A robot's wrist body pivots in a fork. On one side the pivot must be hollow, because a fast shaft (5,000 rpm) runs through it into the wrist's greased gear room. Design that hollow pivot. Measure along the pivot axis, outward from the wrist's centre.

- Wrist body: Ø26 H7 bore from 21 to 25; flat face at 25 in a Ø47 recess, with four M3 threads on Ø38.
- Pivot bearing, 25 × 37 × 7, at 34 to 41.
- Shaft bearings: 8 × 16 × 5 at 21 to 26, and 10 × 19 × 5 at 44 to 49. Between them the shaft is Ø9, with a 9 × 13 × 3 lip seal at 40.5.
- The fork's bore is Ø48; the part goes in through it. A fixed cap leaves Ø25.4 from 43 out.

The pivot bearing loads it with up to 1 kN. No grease may pass. 1,000 a year.

Five seats share one axis here, so a turned sleeve is the natural form. C45 suits it because the wall is thin: only 2.8 remains round the outer shaft bearing.

A Ø25.98 spigot centres the sleeve in the wrist body, and an O-ring in its groove keeps the grease in. The Ø46 flange, 5 thick, takes four M3 screws and still passes through the fork's Ø48 bore. A Ø28 shoulder ends at 34 and locates the pivot bearing, which slides onto Ø24.99. Beyond it the sleeve drops to Ø24.6, clear of the fixed cap by 0.4.

Inside, each shaft bearing has a seat open to its own end, with 0.01 of play. The lip seal is pressed in just behind the outer one. With 1 kN acting 7.5 beyond the flange, the stress is under 5 MPa, so the bearings set the sizes, not strength.

CAD program (CadQuery, mm):

```python
"""Cross sleeve."""

import cadquery as cq

CLEARANCE = {3: 3.4, 4: 4.5, 5: 5.5, 6: 6.6, 8: 9, 10: 11, 12: 13.5, 16: 18}
EDGE = 0.3
SLIDING = 0.01  # play of a bearing's ring that slides on or in its seat

SLEEVE_PCD = 38
SLEEVE_FLANGE = 30
CROSS_BEARING_X = 44
SHAFT_SEAL = (9, 13, 3)
CROSS_SEAL_X = 40.5
START = 21

# steps: (diameter, up to z)
OUTSIDE = [(25.98, 25), (46, SLEEVE_FLANGE), (28, 34), (25 - SLIDING, 41), (24.6, 49)]
INSIDE = [
    (16 + SLIDING, 26),
    (13.6, 28),
    (11, CROSS_SEAL_X),
    (SHAFT_SEAL[1], CROSS_SEAL_X + SHAFT_SEAL[2]),
    (16, CROSS_BEARING_X),
    (19 + SLIDING, 49),
]
GROOVE = (23.6, 22, 24.1)


def stepped(start, steps, side):
    """(radius, z) along the outside (side 1) or the bore (side -1) of a turned piece, with its edges broken."""
    points, low = [], start
    for k, (d, high) in enumerate(steps):
        before, after = (side * (d - steps[j][0]) / 2 if 0 <= j < len(steps) else 1 for j in (k - 1, k + 1))
        first, last = (min(EDGE, max(drop, 0)) for drop in (before, after))
        points += [(d / 2 - side * first, low), (d / 2, low + first), (d / 2, high - last), (d / 2 - side * last, high)]
        low = high
    return list(dict.fromkeys((round(r, 4), round(z, 4)) for r, z in points))


sleeve = (
    cq.Workplane("XZ")
    .polyline(stepped(START, OUTSIDE, 1) + stepped(START, INSIDE, -1)[::-1])
    .close()
    .revolve(360, (0, 0, 0), (0, 1, 0))
)

d, low, high = GROOVE
groove = cq.Workplane("XY", origin=(0, 0, low)).circle(d / 2 + 5).circle(d / 2).extrude(high - low)

screw_holes = (
    cq.Workplane("XY", origin=(0, 0, SLEEVE_FLANGE))
    .polarArray(SLEEVE_PCD / 2, 45, 360, 4)
    .circle(CLEARANCE[3] / 2)
    .extrude(-5)
)

result = sleeve.cut(groove).cut(screw_holes)
```
